A robot's yaw output, above, has to carry its roll actuator, in front, and this part joins the two; it turns ±90° with up to 7 N m, takes about 3.8 N m of bending from gripper and load, and is needed 300 times a year. From the point where the two axes cross, with x to the rear and z up, a 34 mm spacer under the yaw output ends at z = 40 and brings six M3 and two 3 mm dowels on a 27 mm circle, and the roll actuator's back, 56 mm across, lies at x = 23 with four M3 on a 38 mm circle at 45°. A fixed shelf begins at z = 41, a lead hangs 39 mm from the yaw axis, and a guard is screwed on behind with two M3 at y = ±23.5, z = -18.5.

Two faces at a right angle with a moderate load call for one bent sheet: 3 mm 5052, 56 mm wide like the actuator. The weakest place is the row of upper actuator screws, where the countersinks leave about 43 mm of width. There 3.8 N m gives 3,800 / 64 = 59 MPa of bending, and the 7 N m of yaw twists the upright face with 7,000 / 129 = 54 MPa of shear. Together they make √(59² + 3 × 54²) = 111 MPa, against a yield of 193.

The front edge is an arc of 32 mm radius about the yaw axis. The rear corners reach 38.2 mm, so they pass inside the lead. The inside bend radius is 4 mm. All screws to the actuators are countersunk. The dowels carry the yaw torque, and the guard's screws get threads in the sheet itself. The holes are drilled after bending, so the two patterns keep their places to each other.

CAD program (FreeCAD, mm):

```python
"""L bracket."""

import math
import FreeCAD as App
import Part
from FreeCAD import Vector

ROLL_DROP = 2.5
M3 = 3
M3_CLEAR = 3.4
M3_SINK = 6.72
DOWEL_D = 3
SHEET = 3
BEND_R = 4
OUTPUT_PROUD = 1
OUTPUT_PCD = 27
REAR_PCD = 38
SPACER_T = 4.5
CENTRE_HOLE = 14
STANDOFF = OUTPUT_PROUD + SPACER_T  # from the yaw actuator's face to the bracket
J5_FACE = 43
BRACKET_TOP, BRACKET_W, BRACKET_R, BRACKET_END, J6_BACK = J5_FACE - STANDOFF + ROLL_DROP, 56, 32, -23, 23
GUARD_T = 7
GUARD_SCREW = (23.5, -18.5)


def holes(seats, d, depth, start=0):
    """A seat is a place on a face with its z pointing out of the work."""
    return [Part.makeCylinder(d / 2, depth, Vector(0, 0, -start - depth)).transformed(s.toMatrix()) for s in seats]


def sunk(seats, depth, head=M3_SINK):
    """Clearance holes with a 90 degree countersink."""
    sink = (head - M3_CLEAR) / 2
    cones = [Part.makeCone(M3_CLEAR / 2, head / 2, sink, Vector(0, 0, -sink)).transformed(s.toMatrix()) for s in seats]
    return holes(seats, M3_CLEAR, depth) + cones


def circle_of(frame, d, count, start=0, z=0):
    seats = []
    for k in range(count):
        a = math.radians(start + k * 360 / count)
        seats.append(frame * App.Placement(Vector(d / 2 * math.cos(a), d / 2 * math.sin(a), z), App.Rotation()))
    return seats


def output_screws(frame, z=0):
    return circle_of(frame, OUTPUT_PCD, 6, 0, z)


def output_dowels(frame, z=0):
    return circle_of(frame, OUTPUT_PCD, 2, 30, z)


def rear_screws(frame, z=0):
    return circle_of(frame, REAR_PCD, 4, 45, z)


FORWARD = App.Rotation(Vector(0, 1, 0), Vector(0, 0, 1), Vector(1, 0, 0), "ZXY")  # z along +x, x along +y
J5_OUTPUT = App.Placement(Vector(0, 0, J5_FACE + ROLL_DROP), App.Rotation(Vector(1, 0, 0), 180))
J6_SCREW_SEATS = rear_screws(App.Placement(Vector(J6_BACK, 0, 0), FORWARD), SHEET)
GUARD_SEATS = [App.Placement(Vector(J6_BACK + SHEET + GUARD_T, way * GUARD_SCREW[0], GUARD_SCREW[1]), FORWARD) for way in (-1, 1)]


def nosed_outline(centre, radius, half, back, z):
    """A strip whose front end is an arc about J5, the yaw axis."""
    corner = centre - math.sqrt(radius**2 - half**2)
    sides = Part.makePolygon([Vector(corner, -half, z), Vector(back, -half, z), Vector(back, half, z), Vector(corner, half, z)])
    nose = Part.Arc(Vector(corner, half, z), Vector(centre - radius, 0, z), Vector(corner, -half, z)).toShape()
    return Part.Face(Part.Wire(sides.Edges + [nose]))


BRACKET_SEATS, BRACKET_PINS = output_screws(J5_OUTPUT, STANDOFF + SHEET), output_dowels(J5_OUTPUT, STANDOFF + SHEET)

back, under = J6_BACK + SHEET, BRACKET_TOP - SHEET
bend_x, bend_z = J6_BACK - BEND_R, under - BEND_R


def side(x, z):
    return Vector(x, -BRACKET_W, z)


def bend(r):
    """The bend's arc of radius r, from the upright leg to the top."""
    m = r * math.sqrt(0.5)
    return Part.Arc(side(bend_x + r, bend_z), side(bend_x + m, bend_z + m), side(bend_x, bend_z + r)).toShape()


top = Part.makePolygon([side(bend_x, BRACKET_TOP), side(-40, BRACKET_TOP), side(-40, under), side(bend_x, under)])
leg = Part.makePolygon([side(J6_BACK, bend_z), side(J6_BACK, BRACKET_END), side(back, BRACKET_END), side(back, bend_z)])
profile = Part.Wire(top.Edges + [bend(BEND_R)] + leg.Edges + [bend(BEND_R + SHEET)])

bracket = Part.Face(profile).extrude(Vector(0, 2 * BRACKET_W, 0))
outline = nosed_outline(0, BRACKET_R, BRACKET_W / 2, back + 1, BRACKET_END)
bracket = bracket.common(outline.extrude(Vector(0, 0, BRACKET_TOP - BRACKET_END)))
bracket = bracket.cut(Part.makeCylinder(CENTRE_HOLE / 2, SHEET, Vector(0, 0, under)))
for tool in (sunk(BRACKET_SEATS + J6_SCREW_SEATS, SHEET)
             + holes(GUARD_SEATS, M3, SHEET, GUARD_T)
             + holes(BRACKET_PINS, DOWEL_D, SHEET)):
    bracket = bracket.cut(tool)

result = bracket
Part.show(result)
```
